By swinging this lever 90° at the rear of a thermal cycler, a user locks or frees the removable module, with 20 N at most. From the pivot axis and the deck's top face, it turns on a 6 mm journal 8 mm high and drives a 2 mm link with a 6.2 mm hole, which lies 2 to 4 mm up at 19 mm radius, leads to a slide's pin straight ahead of the pivot and must stop 6° past dead centre; a 6.4 mm arc slot in the deck under that radius ends at the open position, and the deck's edge, 16 mm ahead, can stop the closed lever. Opposite the arm a round-tipped 3.5 mm plunger, 5.2 mm up in a body 12.2 mm from the axis, presses with up to 70 N over 2 mm and must hold the lever shut; the housing's slot gives room 138 mm sideways and from 14.5 mm below to 8.5 mm above the deck, which is cut away beyond 101 mm. It is wiped with ethanol, and 3,000 are made yearly.

I die cast the lever in A380, because a hollow grip, a crank pin and a detent then come in one piece. Everything hangs from one flat top, so the die needs no slides. All outer sides have draft, even those of the 3 mm web that carries the crank pin: upright they would drag in the die, so they lean by 2°, which takes only 0.1 mm off each side at the web's underside. The pivot is cored, then reamed to 6.1 mm. The lever is painted with the bore, the crank pin and the hub's rim masked, since a coat of 0.05 mm would fill the bore's 0.1 mm of play.

The grip's centre is 122 mm out, as far as the slot allows. A 90° vee in the 24 mm hub takes the plunger, and leaving it needs about 70 × tan 53.5° × 12 / 122 = 9 N. The grip is about 30 mm across and 18 mm high, cored to walls of 2.2 to 3.3 mm, and lands on the deck's edge.

The arm is 4.5 mm thick. If 20 N presses down on the grip, the hub's edge sees 20 × 110 / 68 mm³ = 32 MPa.

The crank pin is 6 mm in diameter and 5.7 mm long. It passes through the link and 1.2 mm into the deck's slot, whose end stops the open lever. Past dead centre, a push from the link only closes the lever further.

The part in build123d (millimetres):

```python
"""Lever. The solid's x and y are from its pivot; its z = 194.5 (DECK) is the deck's top face. The vee in the hub takes the plunger."""

from math import cos, radians, sin, sqrt, tan
from build123d import *

Z = Vector(0, 0, 1)
CUT = Mode.SUBTRACT
STAND = (Align.CENTER, Align.CENTER, Align.MIN)
SEAM = 184
DECK = 194.5
PIVOT, GRIP, GRIP_D, HUB_R = (11, 13), (-111, 14), 30, 12
LEVER_Z = (197.5, 202)
DETENT_Z = 199.7
NOTCH = 9.5
NOTCH_ANGLE = 45
CRANK = 19
CRANK_AT = 84
LINK = 50


def linkage(turn):
    """The crank pin's x and y, and the y of the slide's pin, with the lever turned so far."""
    dx, dy = CRANK * cos(radians(CRANK_AT + turn)), CRANK * sin(radians(CRANK_AT + turn))
    return PIVOT[0] + dx, PIVOT[1] + dy, PIVOT[1] + dy + sqrt(LINK**2 - dx**2)


*CRANK_PIN, SLIDE_PIN = linkage(0)


def on(points, way=Z):
    return Locations(*[Plane(p, z_dir=way).location for p in points])


def peg(points, way, d, length, draft=0, mode=Mode.ADD):
    with on(points, way):
        if draft:
            Cone(d / 2, d / 2 - length * tan(radians(draft)), length, align=STAND, mode=mode)
        else:
            Cylinder(d / 2, length, align=STAND, mode=mode)


def bore(points, way, d, depth, draft=0):
    peg(points, way, d, depth, draft, CUT)


def level(z):
    return Plane.XY.offset(z)


grip, pin = [(p[0] - PIVOT[0], p[1] - PIVOT[1]) for p in (GRIP, CRANK_PIN)]
low, top = LEVER_Z
with BuildPart() as part:
    with BuildSketch(level(top)):
        Polygon((grip[0], -11), (0, -11), (0, 10), (grip[0], 4), align=None)
    extrude(amount=low - top, taper=2)
    peg([(0, 0, top)], -Z, 2 * HUB_R, top - low, 2)
    peg([(0, 0, low)], -Z, 13, low - DECK, 2)
    with BuildSketch(level(top)):
        SlotCenterPoint((pin[0] / 2, pin[1] / 2), pin, 12)
    extrude(amount=-3, taper=2)
    peg([(*pin, top - 3)], -Z, 6, 5.7, 1)
    peg([(*grip, top)], -Z, GRIP_D + 0.4, top - SEAM, 1.5)
    bore([(*grip, SEAM)], Z, GRIP_D - 5, top - SEAM - 3, 2.5)
    with BuildSketch(level(DETENT_Z)) as vee:
        Polygon((NOTCH, 0), *[(NOTCH + 4, s * 4 * tan(radians(NOTCH_ANGLE))) for s in (-1, 1)], align=None)
    for s in (1, -1):
        extrude(vee.sketch, 3 * s, taper=s, mode=CUT)
    bore([(0, 0, DECK)], Z, 6.1, top - DECK)

result = part.part
```
